A table-top stand has its battery lying flat on an aluminium floor plate 5 mm thick. We need a part that keeps the pack from sliding or rattling, even when the stand is carried upside down, and that lets a technician change the pack.

Datum: the pack's centre, on the floor's top face. The pack is 37 mm wide (x), 67 mm long (y) and 19 mm high, and weighs 98 g. It lies on two foam strips, 3 mm thick when free, which should be squeezed to 2 mm. Three leads rise from its top at x = -6 to -10, y = 19.5. The floor has M3 threads at (-24.5, 24.5) and (24.5, 24.5). A circuit board starts at y = 36. The stand's housing goes over all this; the inner face of its sloping front wall is at y = -37 at 20 mm above the floor, and leans toward the pack as it rises, 33° from upright. Use is indoors and dry; we build 150 a year.

The pack has to be pressed down by 1 mm of foam and located on all sides, so I make a hood over it rather than a strap. At 150 a year I sinter it in PA12, which needs no tool.

The inside is 37.4 by 67.4 mm, 0.2 mm of play a side. The roof's underside is 21 mm above the floor: 19 of pack and 2 of squeezed foam. With 1.6 mm walls the hood ends at y = 35.3, short of the board. At the other end, y = -35.3, a square top edge, 22.6 mm up, would touch the housing's sloping wall: there would be no gap, and sintered parts stray by some 0.3 mm, so the floor might not seat. The hood's top edge therefore has a 1.5 mm chamfer, carried all the way round; that leaves a gap of 0.8 mm.

Two lugs, 2 mm thick and rounded to 4 mm radius, reach out to the floor's threads. An M3 x 6 screw then has 4 mm in the floor. The roof has two openings of 26 by 22 mm; the leads come up through one of them.

The part in build123d (millimetres):

```python
"""Battery holder. A hood that holds the pack down on the floor. z = 0 is the floor's top face; the pack's centre, the brief's datum, lies at y = -38.5 here."""

import math
from build123d import *

FOAM_FITTED = 2
PACK_W, PACK_L, PACK_H, PACK_Y = 37, 67, 19, -38.5  # 2S 18650 pack
PACK_TOP = FOAM_FITTED + PACK_H
HOLDER_SCREWS, HOLDER_LUG_T = [(-24.5, -14), (24.5, -14)], 2


def polar(r, angle):
    return r * math.cos(math.radians(angle)), r * math.sin(math.radians(angle))


def outline(*corners):
    """A polygon; a corner (u, v, r) is rounded with the radius r."""
    with BuildSketch() as sketch:
        with BuildLine():
            Polyline(*[c[:2] for c in corners], close=True)
        make_face()
        for c in corners:
            if len(c) == 3:
                fillet(sketch.vertices().sort_by_distance((c[0], c[1], 0))[0], c[2])
    return sketch.sketch


def box(u0, u1, v0, v1, r=0):
    return outline(*[(u, v, r) if r else (u, v) for u, v in ((u0, v0), (u1, v0), (u1, v1), (u0, v1))])


def discs(d, *centres):
    with BuildSketch() as sketch:
        with Locations(*(centres or [(0, 0)])):
            Circle(d / 2)
    return sketch.sketch


def lever(a, ra, b, rb):
    """Two circles and the tangents between them."""
    way, lean = math.degrees(math.atan2(b[1] - a[1], b[0] - a[0])), math.degrees(math.acos((ra - rb) / math.dist(a, b)))
    on = lambda c, r, angle: Vector(c) + Vector(polar(r, angle))
    with BuildSketch() as sketch:
        with BuildLine():
            ThreePointArc(on(a, ra, way + lean), on(a, ra, way + 180), on(a, ra, way - lean))
            Line(on(a, ra, way - lean), on(b, rb, way - lean))
            ThreePointArc(on(b, rb, way - lean), on(b, rb, way), on(b, rb, way + lean))
            Line(on(b, rb, way + lean), on(a, ra, way + lean))
        make_face()
    return sketch.sketch


def level(z):
    return Plane.XY.offset(z)


wall, half_w, half_l = 1.6, PACK_W / 2 + 0.2, PACK_L / 2 + 0.2
with BuildPart() as holder:
    extrude(box(-half_w - wall, half_w + wall, PACK_Y - half_l - wall, PACK_Y + half_l + wall, 2), PACK_TOP + wall)
    chamfer(holder.faces().sort_by(Axis.Z)[-1].edges(), 1.5)  # clears the housing's sloping wall by 0.8
    extrude(lever(HOLDER_SCREWS[0], 4, HOLDER_SCREWS[1], 4), HOLDER_LUG_T)
    extrude(box(-half_w, half_w, PACK_Y - half_l, PACK_Y + half_l), PACK_TOP, mode=Mode.SUBTRACT)
    with BuildSketch(level(PACK_TOP)):
        with Locations((0, PACK_Y - 15), (0, PACK_Y + 15)):
            RectangleRounded(26, 22, 4)
    extrude(amount=wall, mode=Mode.SUBTRACT)
    extrude(discs(3.4, *HOLDER_SCREWS), HOLDER_LUG_T, mode=Mode.SUBTRACT)

result = holder.part
```
